Design the inside of the goods bay for a room-service robot. Food and drink travel in it, so it must wipe clean and keep spills from the electronics below. It takes a box 200 wide, 270 deep and 220 mm high, 10 kg in all, on a loose tray that uses 7 mm of the height and holds 0.6 litres of spill.

The datum is on the top face of the plate that carries it, midway between the two door pivots; x runs rearward.

- The plate has five 3.8 mm holes: (-119, 0), (71, ±100), (161, ±100).
- The doors' inner faces sweep arcs of 168 mm radius about pivots at (0, ±34). They lean inward by 2.7° with height.
- Frame posts stand at each side; their inner faces are at y = ±140.
- Cables need everything behind x = 196.
- A plate closes the space 303 mm up. Under it, the doors' upper arms swing over the bay and reach down to 282 mm.
- Below the mouth, a sill with a 15.5 mm riser keeps what runs over the bay's front edge away from the electronics.

Yearly need: 4,000, one in each robot.

A seamless box leaves a spill no joint to leak through, so I mould floor, walls and roof in one piece, in ABS, with a 3 mm wall. The plate below carries the 10 kg.

The core draws out forward, through the mouth. Walls need 1° of draft for that, but bottles want a level floor. I keep the floor level and give the roof 2°. The core must then draw 1° upward, which leaves each of them 1°. Inside, the bay is about 270 x 274 mm at the mouth and 258 x 262 mm at the rear, and up to 350 mm deep. That holds the box with its tray, and the roof's outside stays just under 3 mm below the door arms.

The long edges have a 16 mm radius, so a cloth reaches everywhere. The mouth follows the doors: arcs of 164 mm about the same pivots, with the same lean, leave an even 4 mm to the leaves.

Five 3.4 mm holes in the floor match the plate, and an 8 mm vent goes through the rear wall. Screw heads alone don't seal the five holes, so a spill that gets past the tray would leak through them to the electronics. I therefore have each head bedded in neutral-cure silicone when the liner is screwed down. What squeezes out is wiped off, so that the tray still lies flat, and a screw that is taken out later goes back in fresh silicone.

The model, in build123d:

```python
"""Bay liner. The brief's datum lies at x = -46, y = 0, z = 475 here."""

import math
from functools import cache
from build123d import *

SIDES = (-1, 1)  # left, right
FAR = 1000  # reach of a cut that goes right through
CLEAR = {3: 3.4, 4: 4.5, 5: 5.5, 6: 6.6}  # clearance holes, ISO 273


def pair(x, y):
    return [(x, side * y) for side in SIDES]


HALF_L = 248
WALL = 3
DRAFT = 1
TRAY_TOP = 274
TOP = 846
SHELL_GAP = 2  # seam under the robot's outer shell
BODY = ((14.8, TRAY_TOP + SHELL_GAP, 0), (41, 834, 36), (125, TOP, 60))
PLATE_T = 5
SHELF_Z = 442
SHELF_TOP = SHELF_Z + PLATE_T
MODULE = 1.5
GEAR_TEETH = 45
PIVOT_X = -46
PIVOT_Y = MODULE * GEAR_TEETH / 2
LEAF_IN = 7
LEAF_R = HALF_L + PIVOT_X - LEAF_IN  # less the body's inset at that height
BAY_PLATE_T = 3
BAY_FOOT = 25
MOUTH_GAP = 4
BAY_W, BAY_H, BAY_R, BAY_FLOOR, BAY_FRONT, BAY_BACK = 270, 274, 16, SHELF_TOP + BAY_FOOT + BAY_PLATE_T + WALL, -216, 140
BAY_VENT, BAY_SCREWS = 8, [(-165, 0), *pair(25, 100), *pair(115, 100)]


def inset_at(rows, z):
    (i0, z0, _), (i1, z1, _) = rows[:2]
    return i0 + (i1 - i0) * (z - z0) / (z1 - z0)


def facing(at, way):
    """A place whose z points along way."""
    turns = {"+x": (0, 90, 0), "-x": (0, -90, 0), "+y": (-90, 0, 0), "-y": (90, 0, 0), "+z": (0, 0, 0), "-z": (180, 0, 0)}
    return Location(at, turns[way])


BODY_LEAN = math.degrees(math.atan2(BODY[1][0] - BODY[0][0], BODY[1][1] - BODY[0][1]))


@cache
def bay(wall):
    """The room of the bay, wall larger. Its floor is level, so its roof has twice the draft."""
    with BuildPart() as room:
        depth = BAY_BACK + wall - BAY_FRONT
        less = depth * math.tan(math.radians(DRAFT))
        with BuildSketch(Plane.XZ):
            with Locations((BAY_FRONT, BAY_FLOOR - wall)):
                Polygon((0, 0), (depth, 0), (depth, BAY_H + 2 * wall - 2 * less), (0, BAY_H + 2 * wall), align=None)
        extrude(amount=BAY_W, both=True)
        with BuildSketch():
            with Locations((BAY_FRONT, 0)):
                half = BAY_W / 2 + wall
                Polygon((0, -half), (depth, less - half), (depth, half - less), (0, half), align=None)
        extrude(amount=FAR, mode=Mode.INTERSECT)
        fillet(room.edges().group_by(Axis.X)[1], BAY_R + wall)
        fillet(room.faces().sort_by(Axis.X)[-1].edges(), 6 + wall)
    return room.part


def inside_doors(radius):
    """The plan of all that stays within radius of the door pivots, or behind them."""
    with BuildSketch(mode=Mode.PRIVATE) as area:
        with Locations((PIVOT_X, 0)):
            SlotCenterToCenter(2 * PIVOT_Y, 2 * radius, rotation=90)
            Rectangle(400, 2 * (radius + PIVOT_Y), align=(Align.MIN, Align.CENTER))
    return area.sketch


MOUTH_R = LEAF_R - inset_at(BODY, BAY_FLOOR - WALL) - WALL - MOUTH_GAP


@cache
def behind_mouth():
    """The liner's mouth leans with the leaves, just inside their sweep."""
    with BuildPart() as room:
        extrude(Pos(0, 0, BAY_FLOOR - 2 * WALL) * inside_doors(MOUTH_R), BAY_H + 4 * WALL, taper=BODY_LEAN)
    return room.part


with BuildPart() as liner:
    add(bay(WALL))
    add(bay(0), mode=Mode.SUBTRACT)
    add(behind_mouth(), mode=Mode.INTERSECT)
    with Locations(*[(x, y, BAY_FLOOR) for x, y in BAY_SCREWS]):  # the screw heads are bedded in neutral-cure silicone
        Hole(CLEAR[3] / 2, WALL + 1)
    with Locations(facing((BAY_BACK, 0, BAY_FLOOR + BAY_H / 2), "-x")):
        Hole(BAY_VENT / 2, WALL + 1)

result = liner.part
```
